The rinse tank of a slide stainer lifts out by hand for cleaning, yet is fed with water from below. Design the plug on its underside that makes the connection when the tank is set down.

Datum is the underside of the tank's floor, which is 1 mm thick, 304, and rests level with the mouth of a fixed socket.

- Socket: 14 mm bore with a small lead-in. Its feed pipe enters from the side, starting 21 mm down.
- Flow: 8 litres a minute, from a 1 bar supply.
- Inside, the tank is 191 mm long and 52 mm wide. A basket of glass slides hangs with its floor 26 mm above the datum, and a jet straight up would disturb the sections.

The joint must seal without tools and survive daily removal. Quantity: 200 a year.

The piece is round, so it is turned from 304 bar in one chucking and then cross-drilled. It is welded into the tank's floor, and the same steel welds cleanly.

Below the floor it is 13.9 mm across and 11 mm long, with a chamfered end that finds the 14 mm socket and stays well above the feed pipe. An O-ring of 11 × 1.5 mm lies in a groove 11.6 mm across. That leaves 1.2 mm for a 1.5 mm cord, a squeeze of 20 %, which seals and still pulls out by hand.

A 10 mm neck passes through the floor, and the shoulder under it stops against the sheet. The 7 mm bore is closed at the top. A 5.5 mm hole straight through the neck sends two jets along the tank's length, just above the floor. Together they have 48 mm², so 8 litres a minute leave at 2.8 m/s, below the slides. The top ends 10 mm up, 16 mm under the basket.

The part in build123d (millimetres):

```python
"""Spigot."""

from math import radians, tan
from build123d import *

RIGHT = (1, 0, 0)
BACK = (0, 1, 0)
CUT = Mode.SUBTRACT
SPIGOT_D = 14
SPIGOT_L = 11
SPIGOT_BORE = 7
SPIGOT_NECK = 10
SPIGOT_TOP, SPIGOT_BORE_TOP, JET_D, JET_Z = 10, 7.5, 5.5, 4.5
SEAL_DROP = 6
GROOVE_D = 11.6
GROOVE_W = 2


def spot(x, y, z, way):
    """A place whose z axis looks along way: for a screw, the way its head looks."""
    return Plane((x, y, z), x_dir=BACK if way[0] else RIGHT, z_dir=way).location


def about(size, middle=0):
    return middle - size / 2, middle + size / 2


def bore(spots, d, deep, mode=CUT):
    """Holes (or pegs) that run in from each spot."""
    with Locations(*spots):
        Cylinder(d / 2, deep, align=(Align.CENTER, Align.CENTER, Align.MAX), mode=mode)


def outline(plane, corners, radii=()):
    """A polygon; radii pairs a corner's number with its rounding."""
    with BuildSketch(plane) as sketch:
        Polygon(*corners, align=None)
        for k, r in radii:
            fillet(sketch.vertices().sort_by_distance(corners[k])[0], r)
    return sketch.sketch


def turned(profile, mode=Mode.ADD):
    """Revolves (radius, z) corners about the z axis."""
    revolve(outline(Plane.XZ, profile), Axis.Z, mode=mode)


JET, SPIGOT_POINT = spot(0, SPIGOT_NECK / 2, JET_Z, BACK), SPIGOT_BORE_TOP + SPIGOT_BORE / 2 * tan(radians(20))

r, groove = SPIGOT_D / 2 - 0.05, about(GROOVE_W, -SEAL_DROP)
with BuildPart() as part:
    turned([(SPIGOT_BORE / 2, -SPIGOT_L), (r - 0.5, -SPIGOT_L), (r, 1 - SPIGOT_L), (r, groove[0]), (GROOVE_D / 2, groove[0]), (GROOVE_D / 2, groove[1]),
            (r, groove[1]), (r, 0), (SPIGOT_NECK / 2, 0), (SPIGOT_NECK / 2, SPIGOT_TOP), (0, SPIGOT_TOP), (0, SPIGOT_POINT), (SPIGOT_BORE / 2, SPIGOT_BORE_TOP)])
    bore([JET], JET_D, SPIGOT_NECK)

result = part.part
```
